At a robot's elbow, the forearm and two side cheeks turn on one axis between the ears of the upper arm. The fitters want to build these three up on the bench and drop them into the fork as one unit; a 6 mm pin is then pushed through.

Positions are from the middle plane, the same on both sides:
- forearm bearing, type 688 (8 × 16 × 5 mm), from 3 to 8 mm
- a 1 mm shim on the inner rings
- cheek bearing, also 688, from 9 to 14 mm
- the ear's inner face at 15 mm

The pin's shoulder and a washer will press on the outermost inner rings at 14 mm. A 688 inner ring is 10.5 mm across at its face; the outer ring begins at 11 mm. The forearm loads the joint with up to 430 N. No play is allowed. Design the axle that holds the unit together.

A hollow axle answers both wishes: the bearings sit on it at the bench, and the pin passes through it later.

The seats are 7.99 mm across, so the 8 mm bearings slide on by hand. In the middle, a collar 6 mm wide and 10.4 mm across keeps the forearm's two bearings apart. It touches their inner rings only.

The axle is 27.6 mm long and ends 0.2 mm inside the outermost rings on each side. Pin and washer therefore clamp the rings, shims and collar as one stack, and nothing can shift along the axle. The unit stays 1 mm clear of each ear until then.

The bore is reamed to 6 mm, which leaves a 1 mm wall. That is enough because the pin backs it along its whole length and carries the 430 N to the ears. I turn it from 303 stainless bar, which needs no coating on the close seats.

CAD program (FreeCAD, mm):

```python
"""Elbow sleeve."""

import FreeCAD as App
import Part
from FreeCAD import Vector

BEARINGS = {688: (8, 16, 5)}
LEAD = 0.3
SLIP = 0.01
FORE_HALF = 8
CHEEK_HUB = (9, 14)
ELBOW_SEAT = 10
ELBOW_PIN = 6


def spin(points):
    """Revolves a half section of (diameter, height) points about z."""
    section = [Vector(d / 2, 0, z) for d, z in points]
    face = Part.Face(Part.makePolygon(section + section[:1]))
    return face.revolve(Vector(0, 0, 0), Vector(0, 0, 1), 360)


def make_elbow_sleeve():
    """The hollow axle on which forearm, shims and cheeks are built up as one unit; that unit is 2 mm narrower than the upper arm's fork."""
    seat, _, width = BEARINGS[688]
    end, collar = CHEEK_HUB[1] - 0.2, FORE_HALF - width
    journal, shoulder, lead = seat - SLIP, ELBOW_SEAT + 0.4, 0.2
    return spin([
        (journal - 2 * lead, -end),
        (journal, -end + lead),
        (journal, -collar),
        (shoulder - 2 * lead, -collar),
        (shoulder, -collar + lead),
        (shoulder, collar - lead),
        (shoulder - 2 * lead, collar),
        (journal, collar),
        (journal, end - lead),
        (journal - 2 * lead, end),
        # reamed bore, countersunk at its lower end
        (ELBOW_PIN, end),
        (ELBOW_PIN, -end + LEAD),
        (ELBOW_PIN + 2 * LEAD, -end),
    ])


result = make_elbow_sleeve()
Part.show(result)
```
